Where a 2 mm fibre cable leaves its plug, a sideways pull of 5 N must not bend it under 30 mm radius. The cover for this place is also where the user holds the plug. Distances run back from the plug body's end face, which is 5.4 mm square.
- 0 to 1.1 mm: bare post, 2.6 mm diameter.
- 1.1 to 6.5 mm: metal sleeve, at most 3.7 mm across (3.25 mm over its crimped flats), with an open front edge.
- 7.5 to 12.1 mm: neck in heat-shrink tube, 3.2 mm.
- From 13.1 mm: the same tube on the cable, 2.5 mm.
- Neighbouring plugs sit 6.25 mm apart.
- It must end within 55 mm.
- It is pushed on by hand from the cable's side and must not slide back.
- V-0 plastic, -20 to 70 °C, 1,000,000 a year.

The cover has to stretch over the sleeve and flex behind it, so it is moulded in a V-0 thermoplastic elastomer. At some 70 Shore A it is soft enough to let the steel hose inside it bend to its lock.

It is 55 mm long and 5.6 mm across, which leaves 0.65 mm to the next plug's cover. The 3.5 mm bore stretches 0.2 mm over the sleeve. A lip of 2.8 mm bore drops in front of the sleeve's edge and stops the cover from sliding back. From 7.5 mm to the far end the bore widens to hold an interlocked steel hose, 3.4 mm inside and 4.6 mm outside, which locks at 31 to 33 mm radius.

The front is solid, for the fingers. Behind it, the hose is slid in from the far end up to a shoulder. It is glued over its first 4 mm, where the neck keeps it straight, and the rest stays free to bend. It is cut 47.5 mm long at half its play, which is its length when locked, and its ends are deburred to spare the tube.

The length and the hose are there for the 30 mm radius. A sideways pull turns the cable 90°, which takes 47 mm at that radius; a slotted cover 26.5 mm long would bend only from 12.1 to 26.5 mm and so guide 28°. The cable and tube behind it, with a bending stiffness of some 400 N·mm², would take the other 62° at √(400 / (2 × 5 × (1 − cos 62°))) = 9 mm radius. From 12.1 mm on the hose guides at least 74°, whichever way the pull comes; a stiff bend would strike the neighbouring plugs' covers. The cable lies on the inner side of the hose's bend, at no less than 31 − (3.4 − 2.5) / 2 = 30.5 mm radius once it touches there.

Just behind the neck the cover still misses the 30 mm. The cable leaves the neck in the hose's middle and crosses the 0.45 mm to the inner side in some 17 mm. At the neck that adds a curvature of 12 × 0.45 / 17² = 0.019 per mm, so the radius there is 1 / (1 / 31 + 0.019) = 20 mm, and it stays under 30 mm for some 5 mm. The buyer must be told of this before the mould is made.

The heat-shrink tube's designer is asked to run the tube on to 70 mm, so that cable and tube take the last 16° at √(400 / (2 × 5 × (1 − cos 16°))) = 32 mm radius. The pull has a lever of some 39 mm on the front of the sleeve's neck and bends it with 5 × 39 = 195 N·mm. That is some 160 MPa in its 0.3 mm wall, and 6061-T4 aluminium yields at about 145 MPa. The sleeve's designer is therefore asked for 5052-H32, which yields at about 190 MPa. The radius along the whole bend, and whether the neck stays straight, are still to be tested.

The mould's two halves form the outside. A long pin cores the bore and draws out at the far end, where the bore is widest. In the lip it meets a short pin that forms the mouth, so it is held at both ends.

CAD program (CadQuery, mm):

```python
"""Boot, without the steel hose that is glued into it. z runs back from the plug body's end face.

BODY_END and SLEEVE_X count from the plug's nose.
"""

import cadquery as cq

BODY_END = 19.2
SLEEVE_X = BODY_END + 1.1
BOOT_L, BOOT_D = 55, 5.6
BOOT_BORE = 3.5
HOSE_Z, HOSE_BORE, HOSE_END_BORE = 7.5, 4.5, 4.6  # grips the 4.6 hose in front, where it is glued
LIP_BORE = 2.8
LIP_L = 0.9


def turned(*outline):
    """A solid of revolution about z from (diameter, z) corners."""
    return (
        cq.Workplane("XZ")
        .polyline([(d / 2, z) for d, z in outline])
        .close()
        .revolve(360, (0, 0, 0), (0, 1, 0))
    )


def boot_bore():
    """A lip at the mouth drops in front of the crimp sleeve; behind the sleeve a shoulder stops the hose."""
    seat = SLEEVE_X - BODY_END
    return turned((0, 0), (BOOT_BORE, 0), (LIP_BORE, LIP_L / 2), (LIP_BORE, LIP_L), (BOOT_BORE, seat),
                  (BOOT_BORE, HOSE_Z), (HOSE_BORE, HOSE_Z), (HOSE_END_BORE, BOOT_L), (0, BOOT_L))


side = (
    cq.Sketch()
    .segment((0, 0), (BOOT_D / 2, 0))
    .segment((BOOT_D / 2, 0), (BOOT_D / 2, BOOT_L))
    .segment((BOOT_D / 2, BOOT_L), (0, BOOT_L))
    .close()
    .assemble()
    .vertices("not <X")
    .fillet(0.25)
)
boot = (
    cq.Workplane("XZ")
    .placeSketch(side)
    .revolve(360, (0, 0, 0), (0, 1, 0))
    .cut(boot_bore())
)

result = boot
```
